- This rod passes the blow of a magnet's plunger to the latch of a circuit breaker, which then trips.
- Datum: the face of the fixed steel core that the plunger is drawn to. Forward is toward the latch.
- The core has a 2.2 mm bore, which runs from the datum to 6.2 mm forward.
- The plunger has a blind bore, 3 mm across, whose floor is 9.5 mm behind the datum at rest. It moves 3.5 mm forward.
- A spring, 2.8 mm outside and 2.2 mm inside, stands on the datum round the rod. It is 8.5 mm long at rest, and its 1.9 N must hold rod and plunger back together.
- With the contacts closed, the latch's heel is 12.4 to 13 mm forward. It has to be reached early in the stroke.
- The rod crosses the magnet's working gap and must not weaken its pull.
- The pull is estimated at 8.5 N at 500 A and is higher at 6 kA; both are to be tested.
- 1,500,000 a year.

A steel rod would lead flux past the working gap and weaken the pull, so this one is plastic: glass-filled polyamide, injection moulded.

- The stem is 2 mm across, which gives it 0.1 mm all round in both the core's bore and the spring. At 8.5 N it bears only 8.5 / 3.14 = 2.7 N/mm²; a 6 kA blow needs a test.
- The head is 2.8 mm across and 1 mm thick. The spring presses it on the floor of the plunger's bore, so one spring returns both pieces and nothing has to be fastened.
- The whole length is 21.7 mm. At rest the tip is 12.2 mm forward of the core's face, 0.2 to 0.8 mm short of the heel, so most of the 3.5 mm stroke is left to move the latch.
- The tip's edge is rounded by 0.3 mm.
- The mould parts along the rod's axis. The stem therefore needs no taper and fits the bore equally well all through its stroke.

CAD program (OpenSCAD, mm):

```openscad
// Striker. The spring keeps its head on the plunger's floor, and the core guides its stem.
// The origin is the middle of the head's back, at rest 9.5 behind the core's face; forward is -Z.

$fn = 96;

PLAY = 0.1;
PLUNGER_BORE = 3;
STRIKER_D = 2;
STRIKER_L = 21.7;
STRIKER_HEAD = 1;
STRIKER_ROUND = 0.3;

head = PLUNGER_BORE / 2 - PLAY;
r = STRIKER_D / 2;

// Points of an arc about a centre, from one angle to another.
function arc(centre, radius, from, to, steps = 24) =
    [for (i = [0 : steps])
        let (a = from + (to - from) * i / steps)
        centre + radius * [cos(a), sin(a)]];

rotate_extrude()
    polygon(concat(
        [[0, 0], [0, -STRIKER_L]],
        arc([r - STRIKER_ROUND, -STRIKER_L + STRIKER_ROUND], STRIKER_ROUND, -90, 0),
        [[r, -STRIKER_HEAD], [head, -STRIKER_HEAD], [head, 0]]
    ));
```
